The rear bearing of a servo motor has to be clamped in its housing so that the encoder doesn't shift. Design what holds it; 20,000 a year.

Datum: housing's rear face, z = 0.
- Bearing: 28 mm outside. Its outer ring's face runs from 11.8 to 13.7 mm radius and stands 0.08 to 0.2 mm proud of the housing, by ring width.
- Turning parts inside reach 9.1 mm radius.
- Three M2.5 threads in the housing, 5.3 deep, on an 18.5 mm radius at 75°, 195° and 315°. The screws have pan heads 2.1 mm high.
- On the same circle stand screw heads of 5.5 mm at 15°, 135° and 255°, and feet of 6.4 mm at 45°, 165° and 285°.
- A plastic floor begins at z = 4.2.
- Round all this stands the housing's rim, 44 mm inside and 2.5 mm high.

The bearing pushes rearward with up to 158 N. The air inside is dry.

A flat ring with three ears does this, blanked from soft DC01 and zinc plated.

The ring is 29.4 mm outside, which leaves 0.6 mm to the feet beside it. Its hole of 23 mm covers the whole face of the outer ring and stays 2.4 mm clear of what turns. The ears are 6.4 mm wide and pass the feet with 2.8 mm to spare. They reach 21.7 mm from the axis, 0.3 mm short of the housing's rim.

Height limits the thickness: 0.2 of bearing, 1.52 of sheet and 2.1 of screw head come to 3.82 mm, under a floor at 4.2.

The bearing stands proud, so the ears bend as the screws are tightened, and even the narrowest ring is clamped. Soft steel takes that bend. Through a screw hole an ear is 3.5 mm wide. At 200 MPa it carries 3.5 × 1.52² / 4 × 200 / 4.8 = 84 N, so the three hold 250 N against 158.

The part in FreeCAD (millimetres):

```python
"""Bearing retainer.

z = 0 is the face that lies on the bearing, 0.08 to 0.2 above the housing's rear face.
The first ear looks along +x; in the motor it is turned to 75 degrees.
"""

import math
import FreeCAD as App
import Part
from FreeCAD import Vector

THREADS = {2: (0.4, 1.6, 2.4), 2.5: (0.45, 2.05, 2.9), 3: (0.5, 2.5, 3.4), 4: (0.7, 3.3, 4.5)}
BOSS_R = 18.5
RETAINER_T, RETAINER_OD, RETAINER_ID, RETAINER_EAR = 1.52, 29.4, 23, 6.4
FILLET_R = 1

rim_r = RETAINER_OD / 2
ear_r = RETAINER_EAR / 2

# Fillet between the rim and the upper side of the first ear
fillet_y = ear_r + FILLET_R
fillet_x = math.sqrt((rim_r + FILLET_R) ** 2 - fillet_y ** 2)
center = Vector(fillet_x, fillet_y, 0)
to_rim = center * (-1 / (rim_r + FILLET_R))
on_rim = center + to_rim * FILLET_R
on_fillet = center + (to_rim + Vector(0, -1, 0)).normalize() * FILLET_R
on_side = Vector(fillet_x, ear_r, 0)
side_end = Vector(BOSS_R, ear_r, 0)
tip = Vector(BOSS_R + ear_r, 0, 0)


def below(p):
    return Vector(p.x, -p.y, p.z)


edges = []
for i in range(3):
    turn = App.Rotation(Vector(0, 0, 1), 120 * i)
    next_turn = App.Rotation(Vector(0, 0, 1), 120 * (i + 1))
    rim_middle = Vector(rim_r * math.cos(math.radians(60)), rim_r * math.sin(math.radians(60)), 0)
    a, b, c, d, e, f, g, h, j, k = [turn.multVec(p) for p in (
        below(on_rim), below(on_fillet), below(on_side), below(side_end), tip,
        side_end, on_side, on_fillet, on_rim, rim_middle)]
    edges += [
        Part.Arc(a, b, c).toShape(),
        Part.LineSegment(c, d).toShape(),
        Part.Arc(d, e, f).toShape(),
        Part.LineSegment(f, g).toShape(),
        Part.Arc(g, h, j).toShape(),
        Part.Arc(j, k, next_turn.multVec(below(on_rim))).toShape(),
    ]

flat = Part.Face(Part.Wire(edges))
retainer = flat.extrude(Vector(0, 0, RETAINER_T))

holes = [Part.makeCylinder(RETAINER_ID / 2, RETAINER_T + 2, Vector(0, 0, -1))]
for i in range(3):
    angle = math.radians(120 * i)
    position = Vector(BOSS_R * math.cos(angle), BOSS_R * math.sin(angle), -1)
    holes.append(Part.makeCylinder(THREADS[2.5][2] / 2, RETAINER_T + 2, position))
for hole in holes:
    retainer = retainer.cut(hole)

result = retainer
Part.show(result)
```
